Each rounded rear corner of the robot's head has a dark pane for a lidar, with a lit strip below it. We need the frame that holds both; the same part should fit left and right.

Datum: the corner's upright axis, at the middle height of the opening. The skin is 3 mm thick, with an outer radius of 191.5 mm at that height, and it leans inward by 3 degrees toward the bottom. The opening, seen straight on, is 226 × 96 mm with 34 mm corners.

The pane is 2 mm thick, 78 mm high and about 204 mm across, bent to an outer radius of just under 172 mm, with its middle 8 mm above the datum. The lidar behind it sees 120 degrees. The middle of its face stands 152 mm from the corner's axis and looks straight away from it, 15 degrees to one side of the opening's middle; left and right are mirrored. The lens is 3 mm thick, 18 mm high and about 169 mm across, with an outer radius of 191.5 mm and its middle 36 mm below. Behind it goes an LED strip, 144 × 10 × 2.2 mm, with a lead. It stands in the rain. Make 60 a year.

Curved seats at three depths, in a part that leans with the skin, would need a costly mould. Sintered PA12 gives them directly at 60 a year, and I leave it white so that it throws the LEDs' light forward.

The frame enters from inside with 0.5 mm of play all round and stands 2 mm proud of the skin. A flange laps 3 mm behind the shell for the glue.

Its inside is cut to a radius of 172 mm, on which the bent pane lies. At the pane the window is 182 × 66 mm, so 6 mm of pane are glued above and below. Under it a pocket 18.4 mm high holds the lens nearly flush with the frame. Behind the lens a 12 mm channel goes down to a radius of 178 mm. That sets the LEDs about 8 mm back from the lens, so that their dots blur. A 6 mm hole lets the lead through. The frame is symmetric from left to right, so one part serves both corners.

Straight window sides would stand about 25 mm deep in front of the pane, and hide about 10 of the lidar's 120 degrees, on the side to which it is turned. Its outermost ray leaves the front face 103 mm off the middle. So both sides flare outward, from 91 mm off the middle at the pane to 104 mm at the front face. That leaves 8.5 mm of frame beside them, and about 5 mm at the upper corners.

CAD program (CadQuery, mm):

```python
"""Lamp bezel. The lit frame of a rear corner. The origin lies on the corner's upright axis, at the middle height of the opening; y points up, and z out through the opening's middle."""

import math
import cadquery as cq

WALL = 3
BOND = 0.15
WAIST_Z = 881
HEAD_BACK_R = 195
CHEEK_DRAFT = 3
LAMP_Z = 814
LAMP_W = 226
LAMP_H = 96
LAMP_R = 34


def sin(degrees):
    return math.sin(math.radians(degrees))


def tan(degrees):
    return math.tan(math.radians(degrees))


def rounded(width, height, radius):
    return cq.Sketch().rect(width, height).vertices().fillet(radius)


def lamp_opening(by):
    """The lamp's opening, grown by so much all round, as a block."""
    outline = rounded(LAMP_W + 2 * by, LAMP_H + 2 * by, LAMP_R + by)
    return cq.Workplane("XY", origin=(0, 0, 100)).placeSketch(outline).extrude(120)


LED_W = 10
LED_LEAD_D = 6
LAMP_SEAT_R = 172
LAMP_FLARE = [(140, 86.5, 24), (200, 132, 32)]  # the window's z, half width and corner radius: 91 off the middle at the pane, 104 at the front face
BEZEL_PLAY, BEZEL_LAP = 0.5, 3  # all round a sintered bezel in its opening; the flange by which it is bonded behind the shell
CORNER_LENS_R, CORNER_LENS_ANGLE = 188.5, 50  # inside radius and angle of the bent lens
CORNER_LENS_H, CORNER_LED_Y, CORNER_LED_R, CORNER_LED_HALF = 18, -36, 178, 72


def drum(radius):
    """About the upright axis of a rear corner."""
    return cq.Workplane("XZ").circle(radius).extrude(60, both=True)


def corner_band(half, height):
    return cq.Workplane("XY", origin=(0, CORNER_LED_Y, 100)).box(
        2 * half, height, 120, centered=(True, True, False)
    )


def skin(proud):
    """The drafted cheek of the head, standing proud by so much."""
    low, high = [
        HEAD_BACK_R + proud - (WAIST_Z - LAMP_Z - y) * tan(CHEEK_DRAFT) for y in (-60, 60)
    ]
    return (
        cq.Workplane("XY")
        .polyline([(0, -60), (low, -60), (high, 60), (0, 60)])
        .close()
        .revolve(360, (0, 0, 0), (0, 1, 0))
    )


flare = (
    cq.Workplane("XY")
    .placeSketch(
        *[
            rounded(2 * half, LAMP_H - 30, radius).moved(cq.Location((0, 8, z)))
            for z, half, radius in LAMP_FLARE
        ]
    )
    .loft(ruled=True)
)
lens_seat = corner_band(
    (CORNER_LENS_R + WALL) * sin(CORNER_LENS_ANGLE / 2) + 4, CORNER_LENS_H + 0.4
).cut(drum(CORNER_LENS_R - BOND))
led_groove = corner_band(CORNER_LED_HALF + 4, LED_W + 2).cut(drum(CORNER_LED_R))
lead_hole = (
    cq.Workplane("XY", origin=(0, CORNER_LED_Y, CORNER_LED_R - 10))
    .circle(LED_LEAD_D / 2)
    .extrude(11)
)

result = (
    lamp_opening(BEZEL_LAP)
    .intersect(skin(-WALL - BOND).cut(skin(-2 * WALL)))
    .union(lamp_opening(-BEZEL_PLAY))
    .intersect(skin(2))
    .cut(drum(LAMP_SEAT_R))
    .cut(flare)  # clears a lidar turned to either side
    .cut(lens_seat)
    .cut(led_groove)
    .cut(lead_hole)
)
```
